This is the visible back and underside of a single passenger seat in a city van, which holds the foam pads and rests on a steel spine. The spine is 60 mm wide and runs up the middle; its top face follows a bend of 220 mm radius that turns 80° from seat to back, reaching 330 mm forward and 480 mm up from the bend's middle, measured along the curve. The foam is 100 mm thick, 404 mm wide on seat and back and 360 mm at the head, and runs from 535 mm forward to 650 mm up; a passenger puts 1,000 N on it, hands and bags rub the outside, and 1,000 shells are needed a year.

A thin, hard skin is wanted that grips the foam's edges while the spine takes the bending. I press it from 2 mm aluminium 5052-H32, which draws well, and paint it black.

The section is a flat floor 320 mm wide, which bonds to the spine, with sides that flare up through a 58 mm radius. The flare stiffens the edge and keeps the pad from sliding sideways. Because it opens outward, and seat and back each slope 40° from the bend, the shell leaves its tool straight up without undercuts.

The trim narrows from 219 mm half width at the front to 185 mm at the head, following the narrower head pad. The sides therefore fade from about 44 mm high to about 9 mm, where the corners begin. The shell stops 15 mm short of the foam in front and 20 mm at the top, so a passenger's legs and head meet foam, and its corners are rounded to 70 mm.

Hands reach the rim, so after pressing a laser that turns with the sheet cuts it square all round, and both edges are brushed to a 0.5 mm rounding before painting. A trim straight down through the sides would be simpler, but where they are steepest, at 70° beside the front of the seat, it would leave an upward edge of only about 20°, which can cut a hand. The program draws each rounding as a 0.3 mm flat that touches it.

CAD program (build123d, mm):

```python
"""Seat shell. It narrows toward its top."""

import math
from functools import cache
from build123d import *

SEAT_R = 220
SEAT_TURN = 40
SEAT_FRONT = -535
SEAT_TOP = 650


def sin(a):
    return math.sin(math.radians(a))


def cos(a):
    return math.cos(math.radians(a))


def polar(centre, r, a):
    return centre[0] + r * cos(a), centre[1] + r * sin(a)


Y = Vector(0, 1, 0)


def anticlockwise(points):
    points = list(points)
    return points if sum(a[0] * b[1] - a[1] * b[0] for a, b in zip(points, points[1:] + points[:1])) > 0 else points[::-1]


def xz(a):
    return Vector(cos(a), 0, sin(a))


SIDES = (1, -1)
SHELL_T = 2
RIM_FLAT = 0.3  # the rim's edges are rounded to 0.5; a flat of this size touches the rounding
SEAT_BEND = SEAT_R * math.radians(SEAT_TURN)


def seat_line(t, up=0):
    """x, z and slope of the shell's underside, t along it from the middle of its bend, and up from it."""
    a = max(-SEAT_TURN, min(SEAT_TURN, math.degrees(t / SEAT_R)))
    return *polar(polar((0, SEAT_R), SEAT_R - up, a - 90), t - SEAT_R * math.radians(a), a), a


@cache
def seat_channel(inset):
    """The shell's flared channel, filled, swept round the bend."""
    rim = polar((160, 58), 58 - inset, -20)
    with BuildSketch() as section:
        with BuildLine():
            Line((0, inset), (160, inset))
            ThreePointArc((160, inset), polar((160, 58), 58 - inset, -55), rim)
            Polyline(rim, polar(rim, 120, 70), (0, polar(rim, 120, 70)[1]))
            mirror(about=Plane.YZ)
        make_face()
    at = lambda t: Plane((seat_line(t)[0], 0, seat_line(t)[1]), x_dir=Y, z_dir=xz(seat_line(t)[2])) * section.sketch
    with BuildPart() as part:
        extrude(at(-SEAT_BEND), 560, dir=-xz(-SEAT_TURN))
        revolve(at(-SEAT_BEND), Axis((0, 0, SEAT_R), -Y), 2 * SEAT_TURN)
        extrude(at(SEAT_BEND), 660, dir=xz(SEAT_TURN))
    return part.part


def rim_section(at, way):
    """What is cut off square to the sheet at one point of the plan, where its outline runs that way."""
    beside = max(abs(at.Y) - 160, 0)
    flare = min(math.degrees(math.asin(beside / 58)), 70)
    r = SEAT_R - 58 + 58 * cos(flare) - (beside - 58 * sin(flare)) * sin(flare) / cos(flare)
    slope = math.degrees(math.asin(max(-sin(SEAT_TURN), min(sin(SEAT_TURN), at.X / r))))
    foot = Vector(at.X, at.Y, SEAT_R - r * cos(slope) + (at.X - r * sin(slope)) * sin(slope) / cos(slope))  # on the underside
    through = xz(slope + 90) * cos(flare) - Y * math.copysign(sin(flare), at.Y)
    level = Vector(way.Y, -way.X, 0)
    level = level * math.copysign(1, level.dot(at))
    out = (level - through * level.dot(through)).normalized()
    outline = [(10, -1), (10, SHELL_T + 1), (-1 - RIM_FLAT, SHELL_T + 1), (0, SHELL_T - RIM_FLAT), (0, RIM_FLAT), (-1 - RIM_FLAT, -1)]
    return Wire.make_polygon([foot + out * u + through * v for u, v in outline])


def rim_cut(outline):
    """What is cut off round the left half of the plan, and a little past its middle."""
    points = [(edge, (k + 0.5) / round(edge.length / 10)) for edge in outline for k in range(round(edge.length / 10))]
    left = [(edge @ k, edge % k) for edge, k in points if (edge @ k).Y > -15]
    return Solid.make_loft([rim_section(*p) for p in sorted(left, key=lambda p: math.atan2(p[0].Y + 100, p[0].X))])


ends = [(seat_line(SEAT_FRONT + 15)[0], 219), (seat_line(SEAT_TOP - 20)[0], 185)]
with BuildPart() as part:
    add(seat_channel(0))
    add(seat_channel(SHELL_T), mode=Mode.SUBTRACT)
    with BuildSketch() as plan:
        Polygon(*anticlockwise([(x, s * y) for s in SIDES for x, y in ends[::s]]), align=None)
        fillet(plan.vertices(), 70)
    extrude(amount=900, both=True, mode=Mode.INTERSECT)
    add(rim_cut(plan.edges()), mode=Mode.SUBTRACT)
    split(bisect_by=Plane((0, 0, 0), z_dir=Y))
    mirror(about=Plane.XZ)

result = part.part
```
